A battery pack goes up into a well in a robot vacuum cleaner from below, and a cover closes under it. Something must fill the gap above it, so that it doesn't rattle.
- Pack: 200 g, 70 mm long, 37 mm wide. Its top is two round cell crowns 18.5 mm apart, running lengthwise.
- Well's roof: flat ABS, 1.5 mm above the crowns.
- Room, centred on the pack: 71 mm between end ribs, 38 mm between side walls.
- The cleaner drops off 20 mm door sills.
- The pack is changed now and then, and the piece must stay behind in the well.
- 60,000 a year.

Foam sheet takes up the scatter of pack and well and needs only a steel-rule die. It is 2 mm thick for a gap of 1.5 mm, so the crowns squeeze it by a quarter. That keeps the pack down on its cover without forcing the cover open.

The piece is 60 × 28 mm with corners of 2 mm. Across, it reaches 14 mm from the middle, while the crowns lie at 9.25 mm, so both press on it with foam to spare. Lengthwise it ends 5 mm inside the pack's ends and clear of the ribs.

It is glued to the roof. The pack comes straight up against it and doesn't drag it along.

The model, in build123d:

```python
"""Battery pad, drawn where it sits in the cleaner: x runs along the pack and z up. The pack's middle is at x = 0, y = -74.3, and the well's roof at z = 51."""

from build123d import *

DRAFT = 0.6
WELL_TOP = 51
BATTERY_PAD, BATTERY_PAD_T = (-30, -88.3, 30, -60.3, 2), 2


def outline(*corners):
    """A polygon of (x, y) corners; a third number rounds that corner."""
    with BuildSketch() as sketch:
        points = [c[:2] for c in corners]
        area = sum(a[0] * b[1] - a[1] * b[0] for a, b in zip(points, points[1:] + points[:1]))
        Polygon(*(points if area > 0 else points[::-1]), align=None)
        for corner in (c for c in corners if len(c) > 2 and c[2]):
            fillet(sketch.vertices().sort_by_distance((*corner[:2], 0))[0], corner[2])
    return sketch.face()


def rect(x0, y0, x1, y1, r=0):
    return outline((x0, y0, r), (x1, y0, r), (x1, y1, r), (x0, y1, r))


def prism(face, z0, z1, draft=DRAFT, on=Plane.XY):
    """The face drawn from z0 to z1 of a plane, narrowing by the draft."""
    base, way = face if face.normal_at().Z > 0 else -face, Vector(0, 0, abs(z1 - z0))
    solid = Solid.extrude_taper(base, way, draft) if draft else Solid.extrude(base, way)
    return on.location * Pos(0, 0, z0) * (solid if (solid.center().Z > 0) == (z1 > z0) else solid.mirror(Plane.XY))


def put(*solids):
    add([s for shape in solids for s in shape.solids()])


with BuildPart() as pad:
    put(prism(rect(*BATTERY_PAD), WELL_TOP - BATTERY_PAD_T, WELL_TOP, 0))

result = pad.part
```
